A propeller's thrust tries to pull the motor's shaft up out of its bearings. One piece at the shaft's lower end must hold it.

- The shaft is steel, 20 mm in diameter. Its foot is solid for 16.7 mm, apart from a 3 mm drain hole on the axis that must keep working.
- The foot ends 0.3 mm above the lower face of the bottom bearing.
- That bearing's inner ring turns with the shaft and is 27 mm across; the seal and outer ring round it must not be touched.
- The piece turns in an opening 36 mm wide. From 3 mm below the bearing's lower face, one end of the opening is only 15 mm from the axis.
- Thrust reaches 590 N. The piece also clamps the inner rings, with about 11 kN.
- The rotors of a craft turn both ways, up to 2,300 rpm, and speed up and brake hard. The same piece must stay tight on all of them.
- Water drips over it. 1,600 a year.

A disc under the inner ring does the job. It is 27 mm across, as wide as the ring. But its screw holes let it sit 0.25 mm off centre, and a square rim would then reach over the seal by as much. So the rim's upper edge has a 0.5 mm chamfer: the face that bears on the ring is 26 mm across, and even off centre it stays 0.25 mm inside the ring's edge. As the shaft ends 0.3 mm short, the disc pulls on the ring and not on the shaft's foot.

One central screw would be simplest, but hard braking could undo it on half of the rotors, and it would block the drain. So there are two M5 screws, 5.5 mm either side of the axis: the disc can't turn on the shaft, whichever way the rotor runs. Between them, a 3 mm hole continues the drain; the heads leave 2.5 mm of its width open.

The screws pull inside the ring on which the disc bears, so it bends. Hence 4 mm of 42CrMo4 steel, quenched and tempered to a yield point of 750 MPa. Beside the three holes 13 mm of its width is left, and there half the clamping force, 5.5 kN on a lever of about 4.8 mm, bends it with 26 N m. It gives way at 13 × 4² / 4 × 750, or 39 N m; soft-annealed bar would give way under the clamping alone. It is turned and parted from bar, drilled, and nickel-plated against the dripping water.

The model, in FreeCAD:

```python
"""Shaft retainer. Its underside is z = 0; its upper face, at z = 4, bears on the bearing's inner ring."""

import FreeCAD as App
import Part
from FreeCAD import Vector

SIDES = (1, -1)
CLEAR = {2.5: 2.9, 3: 3.4, 4: 4.5, 5: 5.5, 6: 6.6, 8: 9.0}
RETAINER = (27, 4)
RETAINER_BEVEL = 0.5  # keeps the rim off the bearing's seal when the disc sits off centre by its screws' play, 0.25
SHAFT_DRAIN = 3  # rain leaves the shaft's open bore through its foot and the retainer
RETAINER_SCREWS = [(s * 5.5, 0) for s in SIDES]  # off the axis, so that neither sense of turning undoes them


def rounds(points, d, height):
    return [Part.makeCylinder(d / 2, height, Vector(x, y, 0)) for x, y in points]


retainer = Part.makeCylinder(RETAINER[0] / 2, RETAINER[1])
rim = [e for e in retainer.Edges if abs(e.CenterOfMass.z - RETAINER[1]) < 1e-5]
retainer = retainer.makeChamfer(RETAINER_BEVEL, rim)
retainer = retainer.cut(rounds(RETAINER_SCREWS, CLEAR[5], RETAINER[1]))
retainer = retainer.cut(rounds([(0, 0)], SHAFT_DRAIN, RETAINER[1]))

result = retainer
Part.show(result)
```
